A 12 kV vacuum circuit breaker carries its current down a sliding copper stem. This part passes that current from the stem to a flexible copper link.

- Stem: 28 mm round, with a flat at the back, 12.5 mm from its axis. It is bare for 41 mm below its end.
- Link: its end is 68 mm wide and stands upright, 28 mm in front of the stem's axis. It reaches down to 31 mm below the stem's end and has two 9 mm holes, 46 mm apart, 16 mm below that end.
- Current: 1,250 A continuous, 63 kA peak, in still air up to 40 °C.
- It rides with the stem, 11 mm each way, 10,000 times.
- Room: walls 41 mm to either side of the axis, nothing above the stem's end. Each wall has a window for screws and tools; 16 mm below the stem's end it runs from 11 to 68 mm behind the axis with the stem down, and 11 mm higher from 17.5 to 68 mm.
- It must come off with hand tools when a bottle is changed.
- 1,500 a year.

The joint must carry 1,250 A, yet come apart with hand tools. So this is a split block, milled from copper bar, that one M8 screw pinches round the stem.

It is 30 mm high. The stem's round part measures 75 mm along its curve, so the grip is 75 x 30 = 2,250 mm², or 0.56 A/mm². The 2 mm slit opens over the stem's flat, where there is no contact to lose.

The front is 68 mm wide, like the link, and has two M8 threads. They are 19 mm deep because copper threads are weak.

Behind the stem's axis the jaws step in to 40 mm. At the full width, the pinch screw's washer and head would reach 34 + 2 + 8 = 44 mm from the axis, 3 mm into the wall's window. The 13 mm head begins 23 - 6.5 = 16.5 mm behind the axis, so it would strike the window's slanting front edge, at 17.5 mm, as the stem rises. From the step, washer and head reach 30 mm and stay clear of the wall. The step's 8 mm inside radius ends before the 18 mm washer begins.

The part in build123d (millimetres):

```python
"""Stem clamp. The stem's axis is z, and the link lies toward -y. The underside is z = 0, 31 mm below the stem's end."""

from build123d import *

ORIGIN = (0, 0)
SIDES = (-1, 1)
LEFT = (-1, 0, 0)
BACK = (0, 1, 0)
ON_BASE = (Align.CENTER, Align.CENTER, Align.MIN)
PITCH = {3: 0.5, 4: 0.7, 5: 0.8, 6: 1, 8: 1.25, 10: 1.5, 12: 1.75, 16: 2}
TAP_DRILL = {3: 2.5, 4: 3.3, 5: 4.2, 6: 5, 8: 6.8, 10: 8.5, 12: 10.2, 16: 14}
CLEAR = {3: 3.4, 4: 4.5, 5: 5.5, 6: 6.6, 8: 9, 10: 11, 12: 13.5, 16: 17.5}  # ISO 273
STEM_D = 28
LINK_W = 68
CLAMP_H = 30
CLAMP_Y = (-28, 33)
CLAMP_BOLT_X = 23
PINCH_Y = 23
PINCH_SEAT = 20
CLAMP_SLIT = 2
CLAMP_STEP = 5


def outline(corners, plane=Plane.XY):
    """A polygon; a third number rounds that corner."""
    with BuildSketch() as sketch:
        with BuildLine():
            Polyline([corner[:2] for corner in corners], close=True)
        make_face()
        for x, y, radius in (corner for corner in corners if len(corner) == 3):
            fillet(sketch.vertices().sort_by_distance((x, y, 0))[0], radius)
    face = sketch.face()
    return plane * (face if face.normal_at().Z > 0 else -face)


def rectangle(x0, x1, y0, y1, radius=0, plane=Plane.XY):
    return outline([(x, y, radius) if radius else (x, y) for x, y in ((x0, y0), (x1, y0), (x1, y1), (x0, y1))], plane)


def holes(d, *places):
    """Through holes along z."""
    with Locations(*places):
        Hole(d / 2)


def drill(at, way, d, depth):
    with Locations(Plane(at, z_dir=way)):
        Cylinder(d / 2, depth, align=ON_BASE, mode=Mode.SUBTRACT)


def tap(at, way, d, depth):
    """A blind thread, drilled three pitches deeper."""
    drill(at, way, TAP_DRILL[d], depth + 3 * PITCH[d])
    drill(at, way, d, depth)


def clamp_outline():
    """The jaws step in behind the stem, to seat the pinch screw's conical washers."""
    front, back = CLAMP_Y
    side = [(LINK_W / 2, front, 3), (LINK_W / 2, CLAMP_STEP, 3), (PINCH_SEAT, CLAMP_STEP, 8), (PINCH_SEAT, back, 1)]
    return outline(side + [(-x, *rest) for x, *rest in reversed(side)])


middle = CLAMP_H / 2
with BuildPart() as clamp:
    extrude(clamp_outline(), CLAMP_H)
    holes(STEM_D, ORIGIN)
    extrude(rectangle(-CLAMP_SLIT / 2, CLAMP_SLIT / 2, 0, CLAMP_Y[1]), CLAMP_H, mode=Mode.SUBTRACT)  # slit and pinch screw
    drill((PINCH_SEAT, PINCH_Y, middle), LEFT, CLEAR[8], 2 * PINCH_SEAT)
    for side in SIDES:
        tap((side * CLAMP_BOLT_X, CLAMP_Y[0], middle), BACK, 8, 19)

result = clamp.part
```
